This case joins the cylinder, motor and rotary valve of a helium cold head, 400 a year, and carries gas between them at 21 and 7 bar, with 26 bar at relief. Measured from where motor axis x crosses cylinder axis z, it takes an 87 mm bore cylinder at z = 83 (six M6 on 122 mm, O-ring 92 × 2.5); a motor flange at x = 35 (100 mm spigot, four M6 on an 88 mm square); a supply foot at x = 58, z = 70 (two M5, 33 mm apart); rod bushes of 16 and 18 mm from z = 44.5 and 66.5; and an M8x1 relief valve open to the cylinder. Inside, a yoke sweeps a 42.3 mm radius in front of a 62 × 9 mm bearing seated at x = −18.5, and the valve stator has diameters of 32 and 25 mm with gas entering behind it and leaving between them. Also screwed in are a 42 mm retainer for the rod's seal at z = 85 (three M4 on 29 mm) and, at x = −9.5, a guide plate (four M3 on 72 mm) and the yoke's two guide shoes (two M4 on 74 mm). A 4 mm pin, pressed in at x = −27 and z = −20, keeps the stator from turning.

The case must hold helium and keep two crossing axes true, so I machine it from solid 6061-T6: turned first, then five-axis milled and drilled. A casting could leak through its pores.

The crank chamber is 86 mm across, which clears the yoke's 42.3 mm sweep by 0.7 mm. Behind it the bearing and stator seats step down in line, so one set-up from the front cuts them all. The mouth still has 5 mm of wall at its lead-in: 2.6 × 50.6 / 5 = 26 MPa.

Supply gas takes two straight 9 mm drillings, because one cannot pass the rod and reach the back of the stator. The first leaves 3.4 mm of metal beside the upper bush. The second slants at 30 degrees, so a 12 mm spot face starts its drill, and an M10 plug closes its top. A 10 mm drilling links the stator's middle to the cylinder. The deck groove is 1.9 mm deep and squeezes its O-ring by 24%.

The part in build123d (millimetres):

```python
"""Crankcase. Here z = 0 is its underside, 56 mm below the motor's axis, from which the brief measures."""

from math import cos, radians, sin, tan
from build123d import *

EDGE_BREAK = 0.4  # on cut edges that a hand meets
BORE = 87
DECK_Z = 139
WARM_FLANGE_D = 138
WARM_PCD = 122
SQUARE = 112
AXIS_Z = HALF = SQUARE / 2
FRONT_X, BEVEL_X, KNEE_X, COLLAR_Z, PORT_X, PORT_Z = 35, -11.5, -42, 113, 58, 126
BEVEL, KEEL_H = 30, 10.5
BACK_X, SPIGOT_Z, SPIGOT_L, SPIGOT_PLAY = -60, 145, 7, 0.08
MOUTH_D, CAVITY_D, PASSAGE_D, PASSAGE_LEAD, PASSAGE_POINT, GAS_D = 100, 86, 9, 4, 118, 10
BUNG_D = 10
BUNG_DEPTH = 18
SPOT_D, SPOT_DEPTH = 12, 8  # a spot face, square to the slanted riser, starts its drill
RELIEF_Y, RELIEF_Z, RELIEF_BORE, RELIEF_DEPTH, RELIEF_THREAD = 35, 100, 6, 25, 12
SUPPLY_TURN, SUPPLY_END = Vector(-24, 25, PORT_Z), Vector(-51.5, 3.5, 65.5)
RISER_WAY = (SUPPLY_TURN - SUPPLY_END).normalized()
RISER_TOP = SUPPLY_TURN + RISER_WAY * ((SPIGOT_Z - PORT_Z) / RISER_WAY.Z)
RISER_MOUTH = Location(Plane(RISER_TOP, z_dir=RISER_WAY).offset(PASSAGE_LEAD))
RELIEF_MOUTH = Pos(0, HALF, RELIEF_Z) * Rot(-90, 0, 0)
DECK_GROOVE, PORT_GROOVE = (91, 97.6, 1.9), (12, 17.4, 1.5)  # inside, outside, depth
LEAD_IN = 0.6
LEAD_L = 1.7
CORNER_PITCH = 88
RELIEF_PORT = ((25, 0), 8, 1)
PORT_SEAT_W = 2
PORT_SEAT = 1.15
FOOT_PITCH = 33
YOKE_T = 12
YOKE_TOP = 29
ROD_D = 12
LOWER_BUSH_D = 16
LOWER_BUSH_Z = 100.5
UPPER_BUSH_D = 18
UPPER_BUSH_Z = 122.5
RETAINER_D = 42
RETAINER_T = 4
RETAINER_PCD = 29
GUIDE_T = 3
GUIDE_PCD = 72
SHOE_PCD = 74
SHOE_X = -YOKE_T / 2 - 0.5
FLOOR_X = SHOE_X - GUIDE_T
ROD_Z, RETAINER_Z = AXIS_Z + YOKE_TOP, SPIGOT_Z - RETAINER_T
BEARING_D = 62
BEARING_W = 9
ROTOR_FLANGE = 3.5
ROTOR_ROOM_D = 56
PLATE_T = 4.5
PLATE_GAP = 0.5
STATOR_D = 32
STATOR_HEAD = 11
GALLERY = 7
STEM_D = 25
VALVE_X = FLOOR_X - BEARING_W - ROTOR_FLANGE
GALLERY_X, CHAMBER_X = VALVE_X - STATOR_HEAD - GALLERY, -53.5
LOCK_D = 4
LOCK_R = 20
LOCK_SUNK = 7
LOCK_X = VALVE_X - PLATE_T - PLATE_GAP
INLET_PCD = 57
PITCH = {3: 0.5, 4: 0.7, 5: 0.8, 6: 1}
THREAD_DEPTH = {3: 8, 4: 7.5, 5: 12.5, 6: 17}  # in the crankcase
UP = Align.CENTER, Align.CENTER, Align.MIN


def circle_of(d, count, start=0):
    return [(d / 2 * cos(a), d / 2 * sin(a)) for a in (radians(start + 360 * i / count) for i in range(count))]


WARM_HOLES = circle_of(WARM_PCD, 6, 30)
UPPER_CORNERS, LOWER_CORNERS = ([(s * CORNER_PITCH / 2, t * CORNER_PITCH / 2) for s in (-1, 1)] for t in (1, -1))
FOOT_HOLES, RETAINER_HOLES, GUIDE_HOLES = circle_of(FOOT_PITCH, 2), circle_of(RETAINER_PCD, 3), circle_of(GUIDE_PCD, 4, 45)
INLETS = circle_of(INLET_PCD, 4, 210)
SHOE_HOLES = circle_of(SHOE_PCD, 2)
PASSAGES = [(PASSAGE_D, Vector(PORT_X, 0, PORT_Z), SUPPLY_TURN), (PASSAGE_D, RISER_TOP, SUPPLY_END),
            (GAS_D, Vector(*INLETS[0], SPIGOT_Z), Vector(GALLERY_X + 2.3, -2.5, AXIS_Z + 15.3))]
VALVE_BORES = [(MOUTH_D, FRONT_X - SPIGOT_L - 0.5), (CAVITY_D, FLOOR_X), (BEARING_D, FLOOR_X - BEARING_W),
               (ROTOR_ROOM_D, LOCK_X), (STATOR_D, GALLERY_X), (STEM_D, CHAMBER_X)]
SEAL_MOUTHS = [(MOUTH_D, FRONT_X), (STATOR_D, LOCK_X), (STEM_D, GALLERY_X)]
KNEE_Y = HALF - (BEVEL_X - KNEE_X) * tan(radians(BEVEL))
BACK_Y = KNEE_Y - (KNEE_X - BACK_X) / tan(radians(BEVEL))
FLANK = [(FRONT_X, HALF), (BEVEL_X, HALF), (KNEE_X, KNEE_Y), (BACK_X, BACK_Y)]


def along_x(x, y=0, up=0):
    """A place beside the motor's axis, its z pointing along that axis."""
    return Location(Plane((x, y, AXIS_Z + up), x_dir=(0, 1, 0), z_dir=(1, 0, 0)))


def disc(d, z0, z1, mode=Mode.ADD):
    with Locations((0, 0, z0)):
        Cylinder(d / 2, z1 - z0, align=UP, mode=mode)


def bore(d, z0, z1):
    disc(d, z0, z1, Mode.SUBTRACT)


def taper(d0, d1, z0, z1, mode=Mode.SUBTRACT):
    with Locations((0, 0, z0)):
        Cone(d0 / 2, d1 / 2, z1 - z0, align=UP, mode=mode)


def lead_in(d, z, way=-1):
    """A cone of 20 degrees, over which an O-ring enters the bore that starts at z."""
    with Locations(Plane((0, 0, z), z_dir=(0, 0, way))):
        taper(d + 2 * LEAD_IN, d, 0, LEAD_L)


def groove(inside, outside, z0, width):
    band = Solid.make_cylinder(outside / 2, width) - Solid.make_cylinder(inside / 2, width)
    add(Pos(0, 0, z0) * band, mode=Mode.SUBTRACT)


def drilled(d, depth, point=140):
    """A blind hole down from z = 0, with the drill's point."""
    bore(d, -depth, 0)
    taper(0, d, -depth - d / 2 / tan(radians(point / 2)), -depth)


def tapped(d, depth):
    drilled(d - PITCH[d], depth + 3 * PITCH[d])
    bore(d, -depth, 0)


def rims(part, *places):
    """The circular edges about z that lie at the given (diameter, height)."""
    return [e for e in part.edges().filter_by(GeomType.CIRCLE) for d, z in places
            if abs(e.radius - d / 2) < 1e-4 and (e.arc_center - Vector(0, 0, z)).length < 1e-4]


with BuildPart() as p:
    with BuildSketch():
        Polygon(*FLANK, *[(x, -y) for x, y in reversed(FLANK)], align=None)
    extrude(amount=COLLAR_Z)
    with BuildSketch(Plane.YZ):
        Polygon((HALF, 0), (HALF, KEEL_H), (HALF - KEEL_H * tan(radians(BEVEL)), 0), align=None)
        mirror(about=Plane.YZ)
    extrude(amount=HALF, both=True, mode=Mode.SUBTRACT)
    with BuildSketch(Plane.XY.offset(COLLAR_Z)):  # collar, with a flat for the supply tube
        Circle(WARM_FLANGE_D / 2)
        split(bisect_by=Plane.YZ.offset(PORT_X), keep=Keep.BOTTOM)
    extrude(amount=DECK_Z - COLLAR_Z)
    levels = [e for face in p.faces().filter_by(Plane.XY) for e in face.outer_wire().edges()]
    front = p.edges().filter_by_position(Axis.X, FRONT_X - 1, FRONT_X + 1).filter_by(Axis.Y, reverse=True)
    chamfer([*levels, *front], EDGE_BREAK)
    disc(BORE - SPIGOT_PLAY, DECK_Z, SPIGOT_Z)
    chamfer(rims(p, (BORE - SPIGOT_PLAY, SPIGOT_Z)), 0.5)
    groove(*DECK_GROOVE[:2], DECK_Z - DECK_GROOVE[2], DECK_GROOVE[2])
    with Locations((0, 0, DECK_Z)), Locations(WARM_HOLES):
        tapped(6, THREAD_DEPTH[6])
    # Rod guide
    for d, z in (ROD_D + 1, ROD_Z), (LOWER_BUSH_D, LOWER_BUSH_Z), (UPPER_BUSH_D, UPPER_BUSH_Z), (RETAINER_D + 0.5, RETAINER_Z):
        bore(d, z, SPIGOT_Z)
    lead_in(UPPER_BUSH_D, RETAINER_Z)
    with Locations((0, 0, RETAINER_Z)), Locations(RETAINER_HOLES):
        tapped(4, THREAD_DEPTH[4])
    # Crank chamber and valve seats
    with Locations(along_x(0)):
        for d, x in VALVE_BORES:
            bore(d, x, FRONT_X)
        for d, x in SEAL_MOUTHS:
            lead_in(d, x)
    for d, places in (3, GUIDE_HOLES), (4, SHOE_HOLES):
        with Locations(along_x(FLOOR_X)), Locations(places):
            tapped(d, THREAD_DEPTH[d])
    with Locations(along_x(LOCK_X, 0, -LOCK_R)):
        bore(LOCK_D, -LOCK_SUNK, 0)
    with Locations(along_x(FRONT_X)), Locations(UPPER_CORNERS + LOWER_CORNERS):
        tapped(6, THREAD_DEPTH[6])
    # Supply port and gas drillings
    with Locations(along_x(PORT_X, 0, PORT_Z - AXIS_Z)):
        groove(*PORT_GROOVE[:2], -PORT_GROOVE[2], PORT_GROOVE[2])
        with Locations(FOOT_HOLES):
            tapped(5, THREAD_DEPTH[5])
    for d, start, end in PASSAGES:
        with Locations(Plane(start, z_dir=start - end).offset(PASSAGE_LEAD)):
            drilled(d, (start - end).length + PASSAGE_LEAD, PASSAGE_POINT)
    with Locations(RISER_MOUTH):
        bore(SPOT_D, -SPOT_DEPTH, 0)
        bore(BUNG_D, -BUNG_DEPTH, 0)
    # The cylinder's own relief valve is open to it wherever the rotary valve stops
    with Locations(RELIEF_MOUTH):
        drilled(RELIEF_PORT[1] - RELIEF_PORT[2], RELIEF_DEPTH, PASSAGE_POINT)
        bore(RELIEF_PORT[1], -RELIEF_THREAD, 0)
        bore(RELIEF_PORT[1] + 2 * PORT_SEAT_W, -PORT_SEAT, 0)
    with Locations((0, RELIEF_Y, SPIGOT_Z)):
        drilled(RELIEF_BORE, SPIGOT_Z - RELIEF_Z)

result = p.part
```
